- Job: slice hay and silage as a vertical auger carries it round at up to 30 rpm.
- Seat: a flat steel pad, 170 mm along the travel and 60 across. It has three M12 threads 55 mm apart, on a line 5 mm inward of the pad's middle.
- The five pads of one auger have their middles 431 to 677 mm from its axis. The flight's edge runs 38 mm outside each pad's middle, and the tub wall is 950 mm or more from the axis.
- Stones and wire get into the feed. The auger's overload bolt lets go at 11.7 kNm, and one jammed knife may take all of it.
- Farmers change knives themselves, with a spanner.
- 150 a year, plus spares.

A knife that meets hay square on pushes it along. This edge is swept back at about 31° to its path, so it slices. It is 314 mm long and reaches 185 mm out from the pad's middle, well past the flight's edge.

Ten scallops of 14 mm radius, 4 mm deep, catch stems that would slide off a straight edge. The 20° bevel is ground along the edge and into every scallop, so the whole edge keeps the same 0.4 mm land.

The blank is 6 mm 42CrMo4, laser cut, hardened and then ground. On the innermost pad the tip runs at a radius of about 638 mm, so a full jam puts 11.7 / 0.638 = 18 kN on it. With a lever of 228 mm, an outer bolt then takes about 40 kN. That presses on the hole with 40,000 / (12 × 6) = 560 MPa, which hardened steel bears and mild steel doesn't. It is also about all that an M12 bolt of class 8.8 carries in shear, so bolts are checked after a jam.

Three 13 mm holes make changing easy.

The part in CadQuery (millimetres):

```python
"""Auger knife."""

from math import radians, tan
import cadquery as cq

KNIFE_T = 6
KNIFE_BEVEL = 20
KNIFE_TEETH = 10
KNIFE_EDGE, KNIFE_LAND, SCALLOP_R, SCALLOP_DEEP = ((-100, -25), (170, -185)), 0.4, 14, 4
KNIFE_BOLTS = [(-55, 5), (0, 5), (55, 5)]
UP = cq.Vector(0, 0, 1)


def between(a, b, share):
    return tuple(p + (q - p) * share for p, q in zip(a, b))


def bevel(part, edge, land, angle, thickness):
    """Grinds a cutting edge on the part: the metal lies left of the edge and rises from the land."""
    a, b = cq.Vector(edge[0]), cq.Vector(edge[1])
    way, run = (b - a).normalized(), thickness / tan(radians(angle))
    wedge = (
        cq.Workplane(cq.Plane(origin=a - way * 60, xDir=UP.cross(way), normal=way))
        .polyline([(0, land), (run, land + thickness), (-10, land + thickness), (-10, land)])
        .close()
        .extrude((b - a).Length + 120)
    )
    return part.cut(wedge)


KNIFE_OUTWARD = UP.cross(cq.Vector(KNIFE_EDGE[0]) - cq.Vector(KNIFE_EDGE[1])).normalized()
SCALLOPS = [
    cq.Vector(between(*KNIFE_EDGE, (k + 1) / (KNIFE_TEETH + 1))) + KNIFE_OUTWARD * (SCALLOP_R - SCALLOP_DEEP)
    for k in range(KNIFE_TEETH)
]


def make_auger_knife():
    """The bevel follows the edge into every scallop."""
    part = (
        cq.Workplane("XY")
        .polyline([*KNIFE_EDGE, (185, -160), (95, 30), (-100, 30)])
        .close()
        .extrude(KNIFE_T)
        .edges("|Z and >X")
        .fillet(10)
        .edges("|Z and >Y")
        .fillet(15)
    )
    scallops = cq.Workplane("XY").pushPoints(SCALLOPS).circle(SCALLOP_R).extrude(KNIFE_T)
    bolts = cq.Workplane("XY").pushPoints(KNIFE_BOLTS).circle(13 / 2).extrude(KNIFE_T)
    part = part.cut(scallops).cut(bolts)
    part = bevel(part, KNIFE_EDGE, KNIFE_LAND, KNIFE_BEVEL, KNIFE_T)

    cone = cq.Solid.makeCone(SCALLOP_R, SCALLOP_R + KNIFE_T / tan(radians(KNIFE_BEVEL)), KNIFE_T)
    cone = cone.rotate(cq.Vector(0, 0, 0), UP, -120)
    for centre in SCALLOPS:
        part = part.cut(cq.Workplane(obj=cone.translate(centre + UP * KNIFE_LAND)))
    return part


result = make_auger_knife()
```
